This upright carries a 9.3 kg camera head on a tractor and slides to set its height over 300 mm in 20 mm steps. Measure from its lower end.

It runs in a 45 mm square bore with a weld seam inside. Two 90° vee jaws close across the corners of a 40 mm square. They cover 422 to 434 mm at the lowest setting and 122 to 134 at the highest. Three M8 bolts enter the front face at 12, 34 and 56 mm, into a threaded bar inside, 20 wide and 8 deep. An 8 mm sprung pin meets the back face at 398 mm at the lowest setting and must carry the weight at every step. A cap plate sits on top; leave 20 mm for fingers between it and the jaws.

At 5 g the upright sees 330 N m at the jaws. Clamped faces must not creep. It lives outdoors. 100 a year.

The jaws fix the outside at 40 mm square, so I saw standard square tube with a 2 mm wall. The pin needs a row of holes in the back face, and these set the weakest section: about 2.9 cm³. 330 N m over that is 114 MPa, which S355 carries three times over.

There are sixteen 10 mm holes, from 97 to 397 mm. They are 2 mm wider than the pin so that it finds them, and centred 1 mm below it so that the top of each hole rests on it at the true height. At 20 mm pitch, 10 mm of wall stays between them.

Three 9 mm holes for the bolts go through the front wall only. A length of 460 mm leaves 26 mm over the jaws for fingers. The finish is zinc plating, because a paint film would creep under the clamps.

The part in FreeCAD (millimetres):

```python
"""Post."""

import FreeCAD as App
import Part
from FreeCAD import Vector

CLEAR = {2.5: 2.7, 3: 3.4, 4: 4.5, 5: 5.5, 6: 6.6, 8: 9, 12: 13}  # clearance holes
POST, POST_L, POST_WALL = 40, 460, 2
INDEX_Z, INDEX_PITCH, INDEX_HOLE = 410, 20, 10  # a sprung pin carries the post by a row of holes while the clamp bolts are slack
INDEX_PIN_D = 8
CLAMP_BOLTS = (12, 34, 56)
LIFT = 300
POST_LOWEST = 12
INDEX_PLAY = (INDEX_HOLE - INDEX_PIN_D) / 2
INDEX_HOLES = [INDEX_Z - INDEX_PLAY - POST_LOWEST - lift for lift in range(0, LIFT + 1, INDEX_PITCH)]  # each rests on the pin with its top
Y = Vector(0, 1, 0)


def rounded_bar(size, radius, length):
    """Square bar with rounded long edges, upright on the origin."""
    bar = Part.makeBox(size, size, length, Vector(-size / 2, -size / 2, 0))
    return bar.makeFillet(radius, [e for e in bar.Edges if e.BoundBox.ZLength > length / 2])


def tube(size, wall, length):
    """Square tube to EN 10219."""
    return rounded_bar(size, 2 * wall, length).cut(rounded_bar(size - 2 * wall, wall, length))


post = tube(POST, POST_WALL, POST_L)
holes = [Part.makeCylinder(CLEAR[8] / 2, 2 * POST_WALL, Vector(0, POST / 2, z), -Y) for z in CLAMP_BOLTS]
holes += [Part.makeCylinder(INDEX_HOLE / 2, 2 * POST_WALL, Vector(0, -POST / 2, z), Y) for z in INDEX_HOLES]
post = post.cut(holes)

result = post
Part.show(result)
```
